- 500 a year of a lift-off cover over the elevator servo in a drone's slim rear fuselage.
- Datum: x from the centreline, y aft from the nose tip, z up from the belly, mm.
- The opening runs from y 826 to 906, with its edge level at z 104.
- The fuselage round it is rounded, about 79 wide at the front of the opening and 68 at the rear. Its crown falls from z 136 to 129; the cover must lie flush.
- The servo arm turns about y 870, z 101.5, close to the centreline. Its tip reaches z 118. A pushrod leaves it rearward inside the fuselage.
- A free pad, 9 across, faces up at x 9.5, y 858.4, z 122. A 6 × 3 mm magnet is set flush in it.
- Opened at the depot only, without damage to the edges. Showers in flight.

Nothing but air loads this cover, so I make it of the same kind of light foam moulding as a fuselage skin, drawn straight up.

The outside continues the fuselage. Inside, the side walls are 3.8 mm, but the ceiling is flat at z 120. That clears the servo arm's tip by 2 mm and leaves a thick roof, which has depth for a magnet. This magnet, also 6 × 3 mm, faces the pad's at z 122, glued into a 6.1 mm seat so that the two attract. Below the seat, a pocket 9.2 mm wide takes the pad's post with little play. Post and pocket also place the cover.

Both ends of the cavity are open, so the pushrod passes aft and the leads forward. A gap of 0.2 mm at each end lets the cover lift out without rubbing the edges.

The seams are plain butt joints, and the end gaps lie above the servo and its leads, so bare seams would let showers in. The depot therefore closes the whole seam with thin, waterproof film tape, about 15 mm wide, on clean, dry foam: first along both sides, then over both ends, so that the upper strips lap the lower ones and shed the water. The tape's adhesive is removable. The depot peels it off slowly before it lifts the cover, which spares the foam's edges, and puts on fresh tape before the next flight.

The part in build123d (millimetres):

```python
"""Boom cover."""

import functools
import math
from build123d import *

ADD, CUT, KEEP = Mode.ADD, Mode.SUBTRACT, Mode.INTERSECT
ALL = (-1500, 1500)
SNUG = 0.1
FUSELAGE = [(0, 1, 54, 56, 55, 2, 2), (1, 5, 50, 60, 55, 2, 2), (5, 12, 43, 67, 55, 2, 2), (20, 23, 33, 80, 55, 2, 2.1), (60, 39, 21, 98, 55, 2.1, 2.2),
            (115, 52, 12, 117, 57, 2.1, 2.3), (180, 62, 6, 136, 60, 2.1, 2.5), (250, 69, 2, 153, 63, 2.1, 2.7), (330, 72, 0, 167, 67, 2.2, 2.8),
            (410, 72, 0, 173, 70, 2.2, 2.8), (500, 68, 3, 170, 75, 2.2, 2.7), (600, 59, 12, 160, 80, 2.2, 2.4), (720, 48, 26, 147, 84, 2.1, 2.2),
            (860, 37, 40, 133, 86, 2, 2), (1020, 28, 53, 120, 86, 2, 2), (1200, 23, 60, 110, 85, 2, 2), (1340, 20, 62, 103, 82, 2, 2),
            (1395, 14, 68, 95, 81, 2, 2), (1409, 7, 74, 88, 81, 2, 2), (1412, 1, 80, 82, 81, 2, 2)]
SKIN = 3.8
MAGNET_D = (10, 6)
MAGNET_T = 3
BOOM_COVER_Y = (826, 906)
BOOM_COVER_Z = 104
BOOM_MAGNET = (9.5, 858.4, 122)
BOOM_Z = 82


def span(half, mid=0):
    return mid - half, mid + half


def slab(x, y, z):
    (x0, x1), (y0, y1), (z0, z1) = sorted(x), sorted(y), sorted(z)
    return Solid.make_box(x1 - x0, y1 - y0, z1 - z0, Plane((x0, y0, z0)))


def block(x, y, z, mode=ADD):
    add(slab(x, y, z), mode=mode)


def rod(a, b, d, mode=ADD):
    way = Vector(b) - Vector(a)
    add(Solid.make_cylinder(d / 2, way.length, Plane(a, z_dir=way)), mode=mode)


def magnet_seat(at, d=MAGNET_D[1]):
    return Solid.make_cylinder((d + SNUG) / 2, MAGNET_T, Plane(at))


def row_at(rows, knots, s):
    """The row at s, on curves through the given rows that never overshoot them."""
    rates = [[(v - u) / (t1 - t0) for u, v in zip(a, b)] for a, b, t0, t1 in zip(rows, rows[1:], knots, knots[1:])]
    slopes = [rates[0], *([2 * p * q / (p + q) if p * q > 0 else 0 for p, q in zip(a, b)] for a, b in zip(rates, rates[1:])), rates[-1]]
    k = min(max(sum(t <= s for t in knots) - 1, 0), len(rows) - 2)
    h = knots[k + 1] - knots[k]
    t = (s - knots[k]) / h
    return [(1 + 2 * t) * (1 - t) ** 2 * a + t * (1 - t) ** 2 * h * p + t * t * (3 - 2 * t) * b + t * t * (t - 1) * h * q
            for a, b, p, q in zip(rows[k], rows[k + 1], slopes[k], slopes[k + 1])]


def faired(rows, count):
    """Rows that lie closer toward both ends, where the outline turns most."""
    knots = [0]
    for a, b in zip(rows, rows[1:]):
        knots.append(knots[-1] + math.hypot(b[0] - a[0], max(abs(v - u) for u, v in zip(a[1:4], b[1:4]))))
    return [row_at(rows, knots, knots[-1] * (1 - math.cos(math.pi * k / (count - 1))) / 2) for k in range(count)]


def ring(y, half, bottom, top, mid, above, below):
    """24 points round a section, from its widest line."""
    points = []
    for k in range(24):
        c, s = math.cos(k * math.pi / 12), math.sin(k * math.pi / 12)
        n, high = (above, top - mid) if s > 0 else (below, mid - bottom)
        r = (abs(c) ** n + abs(s) ** n) ** (-1 / n)
        points.append(Vector(half * r * c, y, mid + high * r * s))
    return points


def inset(rows, wall):
    return [(y, half - wall, bottom + wall, top - wall, *rest) for y, half, bottom, top, *rest in rows]


def body(rows, count=20):
    rings = [ring(*r) for r in faired(rows, count)]
    return Solid.make_loft([Wire([Edge.make_spline(p[16:] + p[:16], periodic=True, parameters=list(range(25)))]) for p in rings])


@functools.cache
def skin():
    return body(FUSELAGE, 48)


@functools.cache
def room(wall):
    return body(inset(FUSELAGE[3:-3], wall), 30)


def boom_cover_zone(gap=0):
    return slab(span(50), (BOOM_COVER_Y[0] + gap, BOOM_COVER_Y[1] - gap), (BOOM_COVER_Z, 150))


def part_of(shape, zone):
    with BuildPart() as part:
        add(shape)
        add(zone, mode=KEEP)
    return part.part


def boom_cover_outside():
    return part_of(skin(), boom_cover_zone(0.2))  # film tape over the whole seam keeps rain out of the gaps


def boom_cover_rooms():
    with BuildPart() as part:
        add(room(SKIN))
        block(ALL, (BOOM_COVER_Y[0] - 5, BOOM_COVER_Y[1] + 5), (BOOM_Z, BOOM_MAGNET[2] - 2), KEEP)
        rod((*BOOM_MAGNET[:2], BOOM_COVER_Z), BOOM_MAGNET, MAGNET_D[1] + 3.2)
        add(magnet_seat(BOOM_MAGNET))
    return part.part


outside = boom_cover_outside()
rooms = boom_cover_rooms()

with BuildPart() as part:
    add(outside)
    add(rooms, mode=CUT)

result = part.part
```
